The part joins a hip drive's mounting plate to the pin on which the leg rolls. Distances start at the pin's axis, outward along the part.

- Plate: inner face 66 mm out, 6 mm thick, with two 6.6 mm holes 14 mm apart and two 5 mm dowel holes 32 mm apart, all in one level row.
- Pin: 12 mm, across the part, in two bushes 14 mm outside, with 11 mm barrels and 1 mm flanges.
- Fork round the pin: 32.2 mm between cheeks. Its flat roof lies 16.2 mm above the axis and reaches 13 mm to each side of it.
- The part must meet that roof at 16 degrees of roll, either way.
- Load: 113 N m of twist about the part's length, and 420 N down.
- Yearly need: 40, as light as the load allows.

The roof sets the height. At 16° a top face 12 mm above the axis touches the roof's edge, since 12 / cos 16° + 13 × tan 16° = 16.2. So the arm is 24 mm high. That contact lies 17 mm from the axis, and the tail behind the pin is just that long.

The lug is 30 mm wide, which with two 1 mm flanges leaves 0.2 mm in the fork. The foot widens to 42 mm for the dowels. They can take the whole twist, 113 / 0.032 = 3,530 N each, while two M6 screws clamp.

A window 18 × 28 mm saves weight and leaves two legs, 6 × 24 mm. Under the twist each bends with 4,710 N × 14 mm, or 114 MPa; the weight adds about 16. 7075-T6 yields at 503.

It is milled from a block, with 6 mm corners in the window that a stout cutter can reach.

The model, in CadQuery:

```python
"""Hip arm. From the hip plate in to the roll pin; y is outward from the pin."""

import cadquery as cq

ROLL_IN = 25
DRIVE_Z = -12  # the hip drive's output face, from the plane of the leg's tubes, which lies ROLL_IN outward of the pin's axis
FLANGE_Z = (43, 50, 53)
PLATE_Z = (DRIVE_Z + FLANGE_Z[2], DRIVE_Z + FLANGE_Z[2] + 6)
BUSH_D = 14
LUG_W = 30
ARM_H, ARM_FOOT, ARM_SCREW, ARM_DOWEL, ARM_TAIL = 24, 42, 7, 16, 17
DOWEL_D = 5
DOWEL_SEAT = {4: 3.98, 5: 4.98, 6: 5.98}  # press-fit reamers for m6 dowels
PITCH = {2.5: 0.45, 3: 0.5, 4: 0.7, 5: 0.8, 6: 1, 8: 1.25}


def tapped(body, spots, d, depth):
    """Blind threads, with the tapping drill's hole two pitches deeper."""
    return (
        body.pushPoints(spots)
        .hole(d, depth)
        .pushPoints(spots)
        .hole(d - PITCH[d], depth + 2 * PITCH[d])
    )


foot = PLATE_Z[0] + ROLL_IN

arm = (
    cq.Workplane("XY")
    .moveTo(0, -ARM_TAIL)
    .lineTo(LUG_W / 2 - 3, -ARM_TAIL)
    .tangentArcPoint((LUG_W / 2, -ARM_TAIL + 3), relative=False)
    .lineTo(LUG_W / 2, foot - 16)
    .tangentArcPoint((ARM_FOOT / 2, foot - 10), relative=False)
    .lineTo(ARM_FOOT / 2, foot)
    .lineTo(0, foot)
    .mirrorY()
    .extrude(ARM_H / 2, both=True)
)

window = (
    cq.Workplane("XY")
    .box(18, foot - 22 - 16, ARM_H)
    .edges("|Z")
    .fillet(6)
    .translate((0, (foot - 22 + 16) / 2, 0))
)
arm = arm.cut(window)

# bush seat, with a lead-in at both ends
arm = (
    arm.copyWorkplane(cq.Workplane("YZ", origin=(LUG_W / 2, 0, 0)))
    .hole(BUSH_D, LUG_W)
    .edges(cq.selectors.RadiusNthSelector(-1))
    .chamfer(0.3)
)

# screws and dowels of the hip plate
arm = arm.faces(">Y").workplane(origin=(0, foot, 0))
arm = tapped(arm, [(a * ARM_SCREW, 0) for a in (-1, 1)], 6, 12)
arm = arm.pushPoints([(a * ARM_DOWEL, 0) for a in (-1, 1)]).cskHole(
    DOWEL_SEAT[DOWEL_D], DOWEL_SEAT[DOWEL_D] + 2 * 0.3, 90, 7.5
)

result = arm
```
